Design the dust shield for the upper end of a fixed column tube in a packing hall, where carton dust must not reach the greased guide pads just below. The fixed tube is 163 mm square with 6 mm corner cuts, and its bore is 153 mm. Through it slides a tube 146 mm square with 12 mm corner cuts, on the same axis, which travels 450 mm under a 3000 N drive and must not be slowed or scratched. A V groove 3 mm wide and 1 mm deep runs along the middle of each of its four sides. Fifty are needed a year.

The shield is a flat frame, cut by laser from 4 mm soft wool felt and bonded to the tube's end face. Felt won't scratch the slider that it touches, and it withstands the pads' grease.

The opening follows the slider's eight-sided outline at 144 mm, so the felt presses 1 mm against each flat and 1.4 mm against each corner cut. A V-shaped tongue 3 mm wide and 1 mm high presses as far into each groove. A rubber frame 0.3 mm clear on each flat would add no drag, but it wouldn't keep the dust out: much carton dust is finer than 0.3 mm, and at the slider's grooves the gap would be 1.3 mm. Even at 0.05 N/mm² and a friction of 0.3, felt touching 556 mm by 4 mm drags by only 33 N, about 1% of the drive's force. The outside is 164 mm, which covers the whole end face with 0.5 mm to spare. A shift of more than 1 mm would open a gap on one side, so the shield is centred on the slider when it is bonded, not on the tube's edges. On the flats the frame is 10 mm wide: 5 mm rests on the tube's wall, and 4.5 mm reaches over the gap. That is little more than its thickness, and the drag on it is only 0.06 N per millimetre of edge, so it won't fold over.

The part in OpenSCAD (millimetres):

```openscad
// Lower wiper.

$fn = 96;

OUTER_SIZE = 163;
OUTER_CUT = 6;
MIDDLE_SIZE = 146;
MIDDLE_CUT = 12;
GROOVE = [3, 1];  // along the middle of each of the slider's sides
WIPER_T = 4;      // soft wool felt,
WIPER_PRESS = 1;  // which presses so far against the slider

eps = 0.01;

// A side's points, repeated round a square.
function four_sides(side) = [
    for (k = [0:3], p = side)
        [[p.x, p.y], [-p.y, p.x], [-p.x, -p.y], [p.y, -p.x]][k]
];

module octagon(size, cut) {
    polygon(four_sides([[size / 2, cut - size / 2], [size / 2, size / 2 - cut]]));
}

module stage_outline(size, cut) {
    half = size / 2;
    wide = GROOVE[0];
    deep = GROOVE[1];
    polygon(four_sides([
        [half, cut - half],
        [half, -wide / 2],
        [half - deep, 0],
        [half, wide / 2],
        [half, half - cut]
    ]));
}

module frame() {
    difference() {
        linear_extrude(WIPER_T)
            octagon(OUTER_SIZE + 1, OUTER_CUT);
        // the grooves in its outline leave the felt's tongues
        translate([0, 0, -eps])
            linear_extrude(WIPER_T + 2 * eps)
                stage_outline(MIDDLE_SIZE - 2 * WIPER_PRESS, MIDDLE_CUT);
    }
}

frame();
```
